- Stands in the boiler of an oil diffusion pump. It collects vapour from the middle of the floor and leads it into the tube that feeds the top jet. Oil must reach the middle last, after its light fractions have boiled off.
- Datum: the boiler floor and the pump's axis. The oil is 20 mm deep when cold.
- A groove in the floor, Ø158 to Ø166 and 2 mm deep, locates it.
- The jet tube, 74 mm bore, ends 56 mm above the floor. It is lowered over the bell from above, out of sight.
- On the axis stand a Ø20 coupling, 30 mm high, with an M8 nut on top, and a Ø8 rod that runs on up the tube.
- The top jet's gap has an area of about 1,000 mm², and must do the metering.
- A baffle round the bell leaves an opening of Ø210.
- Silicone oil at 245 °C, in vacuum. It must lift out for washing.
- 200 a year.

One shell does three jobs here: a wide skirt in the oil, a shoulder, and a nose that enters the jet tube. I spin it from 2 mm aluminium 3003, which forms easily over a plain mandrel. Inside corners of 6 mm radius keep the wall from thinning.

The skirt is Ø164 outside and needs 2 mm of play in the floor groove, which must widen for it. Six 8 mm holes, centred 5 mm above the floor, let in oil from the bottom of the pool.

The nose is Ø72, so the tube passes over it with 1 mm a side. Its tip tapers at 20° from the axis and guides the tube in from about 15 mm off centre. This matters because the fitter can't see the joint.

Vapour leaves by a 30 mm hole round the rod and six 14 mm holes in the taper. Together they open 657 + 924 = 1,580 mm², about 1.6 times the jet's gap, so the gap does the metering.

The ring round the nose is a leak, though. It opens 229 mm² into the tube from outside the bell, 13% of all the ways in, so some light fractions still reach the top jet. A Ø70 nose would open twice as much, 452 mm² or 22%.

For this nose the floor groove must widen to Ø156 to Ø168, still 2 mm deep, and I ask that of the boiler plate's designer. The tube can stand 2 + 0.4 + 0.4 + 0.15 = 2.95 mm off the axis, through the play of the jet base in the body, of two spigots above it and of the tube's own seat. The 1 mm round the nose and the bell's 2 mm of play in the wider groove just take that up. In a groove of Ø158 to Ø166 the bell has only 1 mm of play, and the tube can jam on it. The model below doesn't include the floor groove.

The model, in build123d:

```python
"""Centre bell. z = 0 is the underside of the nose's flat tip, 110.5 mm above the boiler floor; the rim is 2 mm below that floor."""

from math import radians, tan
from build123d import *

BORE = 400
SPUN, SPUN_R = 2, 6  # wall and corner radius
JET_ANGLE = 30
OIL_HOLE = 8
OIL_HOLES = 6
OIL_HOLE_Z = 7
BELL_R, BELL_H = 80, 48  # it gathers an eighth of the vapour for the top jet
NOSE_R, NOSE_H, NOSE_TIP, NOSE_ANGLE, NOSE_BORE, NOSE_HOLE, NOSE_HOLES = 34, 26, 20, 20, 30, 14, 6  # its nose finds the jet tube, and leaves 1 mm round it
UP = (Align.CENTER, Align.CENTER, Align.MIN)


def drop(width, angle=JET_ANGLE):
    """Height of a cone that widens by so much."""
    return width / tan(radians(angle))


NOSE_L = drop(NOSE_R - NOSE_TIP, NOSE_ANGLE)
BELL = [(NOSE_BORE / 2, 0), (NOSE_TIP, 0), (NOSE_R, -NOSE_L), (NOSE_R, -NOSE_L - NOSE_H), (BELL_R, -NOSE_L - NOSE_H),
        (BELL_R, -NOSE_L - NOSE_H - BELL_H)]
NOSE_PLACES = [Rot(0, 0, k * 360 / NOSE_HOLES) * Pos((NOSE_TIP + NOSE_R) / 2, 0, -NOSE_L / 2) * Rot(0, 90 - NOSE_ANGLE, 0)
               * Pos(0, 0, SPUN) for k in range(NOSE_HOLES)]


def spun_section(corners, wall):
    with BuildSketch(Plane.XZ) as section:
        with BuildLine():
            FilletPolyline(*corners, radius=SPUN_R)
            offset(amount=wall, side=Side.LEFT)
        make_face()
    return section.sketch


def radial(z, count):
    """Places round the axis at height z, each with its own z pointing outward."""
    return [Pos(0, 0, z) * Rot(0, 0, (k + 0.5) * 360 / count) * Rot(0, 90, 0) for k in range(count)]


def spun(corners, wall=SPUN):
    with BuildPart() as part:
        revolve(spun_section(corners, wall), Axis.Z)
    return part.part


def cup(corners):
    """Stands in the oil, which runs in through the holes at its rim."""
    with BuildPart() as part:
        add(spun(corners))
        with Locations(*radial(OIL_HOLE_Z + corners[-1][1], OIL_HOLES)):
            Cylinder(OIL_HOLE / 2, BORE, align=UP, mode=Mode.SUBTRACT)
    return part.part


with BuildPart() as part:
    add(cup(BELL))
    with Locations(*NOSE_PLACES):
        Hole(NOSE_HOLE / 2, NOSE_HOLE / 2)

result = part.part
```
